This part closes the body (98 x 47 mm) and inner arms of a small quadcopter; from the craft's centre on the seam, z up, it rests on the lower shell at z = 0 and clears leads up to z = 12. Screws of 1.4 x 5 mm rise from below, heads at z = -2, through sockets 3.4 mm wide and 0.8 mm deep in the lower shell's top, at (±8, 41), (±9, -38.5) and 68 mm out on each 45° arm, 2.1 mm toward the waist, where the arm is 14.4 mm wide and 5.5 mm high. It holds down a switch (8.5 x 3.7 mm, top z = -5.3, at (0, -42.5), with three solder pins on top, 2.5 mm apart along x) and four light boards (tops z = -1.8, 1 mm pins 8.4 mm inboard and outboard of a point 45 mm out, 0.9 mm waistward), takes a collar key 3.5 x 1.2 x 0.8 mm starting 58.5 mm out, also 2.1 mm toward the waist, and meets motor covers at 77.6 mm; each arm lifts 0.5 N, in dry air, and 100,000 are needed yearly.

The shell has a large area and little load, so mass decides: ABS, injection moulded, with a 0.9 mm wall. It parts at the seam, and everything inside points down at the lower shell, so the mould needs no side cores.

Eight bosses, 3.2 mm at the tip with 1.1 mm pilots, take the screws. They reach 0.8 mm below the seam to locate in the lower shell's wells, which puts 3.8 mm of each screw inside its boss. In the four body bosses the pilots run on up to z = 7.5, just short of the wall's inside at about z = 8. Pilots that stopped at z = 3.8, deep enough for the screws, would leave about 4 mm of solid plastic, 3.5 mm thick, behind the 0.9 mm wall; it would cool slowly and draw sink marks in the outside. Round the longer pilots the bosses are 1.2 mm thick, still more than the wall, so a faint mark may remain. Hollow posts drop over the pins that stand through the light boards and press on the boards. Two 0.9 mm ribs reach down to the switch, outside its solder pins.

The arms run into the body with 5 mm blends, because a sharp root would crack first in a crash. A raised canopy gives the leads their height. Each arm has a 3.9 x 1.4 mm slot for the collar's key and two vent slots, and ends at 77.4 mm, 0.2 mm short of the motor cover.

The model, in FreeCAD:

```python
"""Upper shell."""

import math
import FreeCAD as App
import Part
from FreeCAD import Vector

ARMS = [(135, -1), (45, 1), (315, -1), (225, 1)]  # heading and hand of the arms: front left, front right, rear right, rear left
WALL = 0.9
DRAFT = 1.0
FINE_DRAFT = 0.6
HULL = [(y, -w, w, -d, h, (2.5, 4), 0) for y, w, d, h in [
    (-49.5, 20.5, 16, 11), (-16, 23.3, 16, 11.5), (0, 21.7, 16, 12), (16, 23.5, 16, 11.7), (34, 21.5, 16, 11), (48.5, 19.5, 15.5, 10)]]
HULL_ENDS = dict(start=21, end=9)
CANOPY = [(y, -w, w, -3, h, (2.3, 2.3), -3) for y, w, h in [
    (-42, 18.5, 18), (-14, 18, 18.5), (0, 15.5, 18), (15, 13.5, 16.5), (28, 13, 15), (44.5, 12.5, 13.5)]]
CANOPY_ENDS = dict(start=20, end=9)
ARM = [(r, waist, nose, -d, h, (n, n), 0) for r, waist, nose, d, h, n in [
    (12, -7, 7, 6, 6, 2.5), (22, -8.8, 8.6, 8, 8, 2.5), (32, -8.8, 8.4, 8, 8, 2.5), (44, -8.9, 7.1, 6.8, 6.6, 2.5),
    (56, -9.3, 5.1, 5.5, 5.5, 2.5), (64, -9.3, 5.1, 5.5, 5.5, 2.5), (73, -9.3, 5.1, 5.5, 5.5, 2.5), (80, -9.9, 7.3, 6, 6.2, 2.6),
    (86, -11.2, 11.4, 6.4, 7, 2.8), (91, -12.8, 13.2, 6.5, 7.5, 3), (108.8, -13.4, 13.6, 6.5, 7.5, 3)]]
POD_R = 13.6
NECK_Y = -2.1
NECK_H = 5.5
ROOT_BLEND, CANOPY_BLEND = 5, 4
ARM_VENTS, ARM_VENT = [(42.5, -2.4), (42.5, -5)], (8.4, 1.2)  # two slots in the top of each arm
COVER_AT, COVER_GAP = 77.5, 0.2  # the pod's top is a cover of its own, from this seam outward
PILOT_D = 1.1
BOSS_D = 3.2
SHELL_SCREW_L = 5
SPIGOT, HEAD_SEAT, LEAD_IN = 0.8, -2, 0.3  # each boss enters its screw's well from behind; the heads bear here
BODY_SCREWS = [(-8, 41), (8, 41), (-9, -38.5), (9, -38.5)]
BODY_PILOT_TOP = 7.5  # just under the wall's inside, so that no solid plastic is left there to sink
ARM_SCREW_AT = (68, NECK_Y)
COLLAR_AT = 58.5
KEY_W, KEY_L = 1.2, 3.5
LIGHT_AT = (45, -0.9)
LIGHT_SEAT = -3.6
LIGHT_BOARD = (20, 6, 0.8)
LIGHT_PINS = 8.4
LIGHT_PIN_D = 1.1
LENS_WALL = 1
LIGHT_Z = LIGHT_SEAT + LENS_WALL
SWITCH_BODY = (8.5, 3.7, 3.5)
SWITCH_PITCH = 2.5
SWITCH_AT, SWITCH_SEAT = (0, -42.5), -8.8
SWITCH_Z = SWITCH_SEAT + SWITCH_BODY[2]


def spline(points, start, end):
    """A smooth cubic edge through points at parameters 0, 1, 2 and so on; start and end are its derivatives there."""
    factors, rates = [0], [start]
    for a, b in zip(points, points[2:]):
        factors.append(1 / (4 - factors[-1]))
        rates.append(((b - a) * 3 - rates[-1]) * factors[-1])
    rates.append(end)
    for k in range(len(points) - 2, 0, -1):
        rates[k] = rates[k] - rates[k + 1] * factors[k]
    third = 1 / 3
    poles = [points[0], points[0] + start * third]
    for a, b, p, q in zip(points, points[1:-1], rates, rates[1:]):
        poles.append((b - q * third) * 2 - (a + p * third))
    poles += [points[-1] - end * third, points[-1]]
    count = len(points)
    curve = Part.BSplineCurve()
    curve.buildFromPolesMultsKnots(poles, [4] + [1] * (count - 2) + [4], [float(k) for k in range(count)], False, 3)
    return curve.toShape()


def section(x, y0, y1, z0, z1, n, mid, slope):
    """The outline across X at x: y0 to y1 wide at height mid, z0 to z1 high. n, above and below: 2 an ellipse, 3 full."""
    y, half, edges = (y0 + y1) / 2, (y1 - y0) / 2, []
    for high, power in zip((z1 - mid, z0 - mid), n):
        if abs(high) < 1e-6:
            edges.append(Part.LineSegment(Vector(x, y1, mid), Vector(x, y0, mid)).toShape())
            continue
        lean = min(slope * abs(high), 0.6 * half)
        fine = []
        for k in range(401):
            t = k * math.pi / 400
            r = abs(math.sin(t)) ** (2 / power) if 0 < k < 400 else 0
            fine.append(Vector(x, y + (half - lean * r) * math.copysign(abs(math.cos(t)) ** (2 / power), math.cos(t)), mid + high * r))
        run = [0]
        for a, b in zip(fine, fine[1:]):
            run.append(run[-1] + (b - a).Length)
        points, i = [fine[0]], 0
        for k in range(1, 12):
            s = run[-1] * k / 12
            while run[i + 1] <= s:
                i += 1
            points.append(fine[i] + (fine[i + 1] - fine[i]) * ((s - run[i]) / (run[i + 1] - run[i])))
        points.append(fine[-1])
        way = Vector(0, 0, math.copysign(run[-1] / 12, high))
        edges.append(spline(points, way, way * -1))
    return Part.Wire(edges)


def rounded(row, depth):
    """Rows that close an end over depth with a dome."""
    x, y0, y1, z0, z1, n, mid = row
    y, out = (y0 + y1) / 2, []
    for f in (0.12, 0.2, 0.3, 0.4, 0.5, 0.6, 0.7, 0.8, 0.87, 0.93, 0.97, 0.99, 1):
        out.append((x + depth * (1 - math.sqrt(1 - f * f)), y + (y0 - y) * f, y + (y1 - y) * f, mid + (z0 - mid) * f, mid + (z1 - mid) * f, n, mid))
    return out


def resampled(rows, steps, count):
    """Rows at even steps, on curves that pass through the given ones and never overshoot them."""
    rates = [[(v - u) / h for u, v in zip(a, b)] for a, b, h in zip(rows, rows[1:], steps)]
    slopes = [rates[0], *([2 * p * q / (p + q) if p * q > 0 else 0 for p, q in zip(a, b)] for a, b in zip(rates, rates[1:])), rates[-1]]
    out = []
    for i in range(count):
        s, k = i * sum(steps) / (count - 1), 0
        while k < len(steps) - 1 and s > steps[k]:
            s, k = s - steps[k], k + 1
        t, h = s / steps[k], steps[k]
        out.append([(1 + 2 * t) * (1 - t) ** 2 * a + t * (1 - t) ** 2 * h * p + t * t * (3 - 2 * t) * b + t * t * (t - 1) * h * q for a, b, p, q in zip(rows[k], rows[k + 1], slopes[k], slopes[k + 1])])
    return out


def body(rows, inset=0.0, start=None, end=None, turn=0, count=32):
    """A smooth solid along X, turned about Z, through rows, with draft from its widest line; with inset, the same so much smaller all round."""
    def slope(rows, k, i):
        a, b = rows[max(k - 1, 0)], rows[min(k + 1, len(rows) - 1)]
        return (b[i] - a[i]) / (b[0] - a[0])

    rows = [(r[0], *(r[i] + (r[i] != r[6]) * inset * math.hypot(1, slope(rows, k, i)) * (1 if i % 2 else -1) for i in range(1, 5)), *r[5:]) for k, r in enumerate(rows)]
    for way, depth in ((1, start), (-1, end)):
        first, *rest = rows[::way]
        first = (first[0] + way * inset, *first[1:])
        rows = ((rounded(first, way * (depth - inset)) if depth else [first]) + rest)[::way]
    steps = [math.hypot(b[0] - a[0], max(abs(v - u) for u, v in zip(a[1:5], b[1:5]))) for a, b in zip(rows, rows[1:])]
    rows = resampled([(*r[:5], *r[5], r[6]) for r in rows], steps, count)
    steep = [min(math.hypot(1, max(abs(slope(rows, k, 1)), abs(slope(rows, k, 2)))), 4) for k in range(count)]
    wires = [section(*r[:5], (r[5], r[6]), r[7], math.tan(math.radians(1.5)) * s) for r, s in zip(rows, steep)]
    return Part.makeLoft([w.rotated(Vector(), Vector(0, 0, 1), turn) for w in wires], True, False, False, 8)


def peg(d, tip, root, draft=DRAFT):
    """A boss, pin or cored hole along z: d across at its tip, growing toward its root."""
    length = abs(root - tip)
    return Part.makeCone(d / 2, d / 2 + length * math.tan(math.radians(draft)), length, Vector(0, 0, tip), Vector(0, 0, root - tip))


def spigot(d, tip, root, draft=DRAFT):
    """A peg with a lead-in at its tip."""
    boss = peg(d, tip, root, draft)
    return boss.makeChamfer(LEAD_IN, [e for e in boss.Edges if abs(e.CenterOfMass.z - tip) < 0.01])


def rod(d, z0, z1):
    return Part.makeCylinder(d / 2, z1 - z0, Vector(0, 0, z0))


def pos(x, y=0.0):
    return App.Placement(Vector(x, y, 0), App.Rotation())


def on_arms(r, across=0.0):
    """The same place on each arm; across counts toward the nose or tail."""
    return [App.Placement(Vector(), App.Rotation(Vector(0, 0, 1), heading)) * pos(r, hand * across) for heading, hand in ARMS]


def either_side(places, x):
    return [place * pos(way * x) for place in places for way in (1, -1)]


def placed(shape, places):
    """A copy of shape at each place."""
    return [shape.transformed(place.toMatrix()) for place in places]


SHELL_SCREWS = [*(pos(*at) for at in BODY_SCREWS), *on_arms(*ARM_SCREW_AT)]
LIGHTS = on_arms(*LIGHT_AT)


def skin(inset):
    """Hull and four arms, blended at the roots."""
    hull = body(HULL, inset, turn=90, **HULL_ENDS)
    arm = body(ARM, inset, end=POD_R, turn=45, count=40)  # the front right arm with its pod
    arms = [arm, arm.mirror(Vector(), Vector(0, 1, 0)), arm.mirror(Vector(), Vector(1, 0, 0)), arm.rotated(Vector(), Vector(0, 0, 1), 180)]
    whole = hull.fuse(arms).Solids[0]
    roots = [e for e in whole.Edges if e.BoundBox.ZLength > 0.5 and 10 < abs(e.CenterOfMass.x) < 40]
    return whole.makeFillet(ROOT_BLEND + inset, roots)


def form(inset):
    """The outside as a solid, hull, arms and canopy; with inset WALL, its room."""
    canopy = body(CANOPY, inset, turn=90, **CANOPY_ENDS)
    whole = skin(inset).fuse(canopy).Solids[0]
    top = max(whole.Faces, key=lambda f: f.BoundBox.ZMax)  # the canopy, bounded by its line on the hull
    return whole.makeFillet(CANOPY_BLEND + inset, top.Edges)


post_tip = LIGHT_Z + LIGHT_BOARD[2]
light_post = peg(BOSS_D, post_tip, 10).cut([peg(LIGHT_PIN_D, 10, post_tip, FINE_DRAFT), peg(LIGHT_PIN_D, post_tip + 0.5, post_tip, 35)])

# the switch ribs widen upward from their tips
rib_x, rib_y = WALL / 2, (SWITCH_BODY[1] - 0.7) / 2
more = (12 - SWITCH_Z) * math.tan(math.radians(FINE_DRAFT))
switch_rib = Part.makeWedge(-rib_x, SWITCH_Z, -rib_y, -rib_y - more, -rib_x - more, rib_x, 12, rib_y, rib_y + more, rib_x + more)
switch_rib.rotate(Vector(), Vector(1, 0, 0), 90)

# the room and all that lies below the shell's rim, less what hangs down into it
below = Part.makeBox(300, 300, 20, Vector(-150, -150, -20))
room = form(WALL).fuse(below).cut([
    *placed(spigot(BOSS_D, -SPIGOT, 20), SHELL_SCREWS),  # screw bosses
    *placed(light_post, either_side(LIGHTS, LIGHT_PINS)),  # they hold the light boards down
    *placed(switch_rib, either_side([pos(*SWITCH_AT)], SWITCH_PITCH + 1.3)),  # they hold the switch in its cradle
])

end = 2 * COVER_AT - COVER_GAP
ends = Part.makeBox(end, end, 50, Vector(-end / 2, -end / 2, -25))
ends.rotate(Vector(), Vector(0, 0, 1), 45)
shell = form(0).common(ends)  # the arms end at the motor covers
shell = shell.cut(room)

shell = shell.cut([
    *placed(rod(PILOT_D, -SPIGOT, BODY_PILOT_TOP), SHELL_SCREWS[:4]),  # the body's bosses are tall, and cored beyond their screws
    *placed(rod(PILOT_D, -SPIGOT, HEAD_SEAT + SHELL_SCREW_L + 0.8), SHELL_SCREWS[4:]),
])

z = NECK_H - 2
key_l, key_w = KEY_L + 0.4, KEY_W + 0.2
key = Part.makeBox(key_l, key_w, 5, Vector(-key_l / 2, -key_w / 2, z))  # takes the collar's key
b = ARM_VENT[1] / 2
a = ARM_VENT[0] / 2 - b
outline = Part.Wire([
    Part.LineSegment(Vector(-a, -b, z), Vector(a, -b, z)).toShape(),
    Part.Arc(Vector(a, -b, z), Vector(a + b, 0, z), Vector(a, b, z)).toShape(),
    Part.LineSegment(Vector(a, b, z), Vector(-a, b, z)).toShape(),
    Part.Arc(Vector(-a, b, z), Vector(-a - b, 0, z), Vector(-a, -b, z)).toShape(),
])
vent = Part.Face(outline).extrude(Vector(0, 0, 5))
shell = shell.cut([
    *placed(key, on_arms(COLLAR_AT + KEY_L / 2, NECK_Y)),
    *placed(vent, [place for at in ARM_VENTS for place in on_arms(*at)]),
])

result = shell
Part.show(result)
```
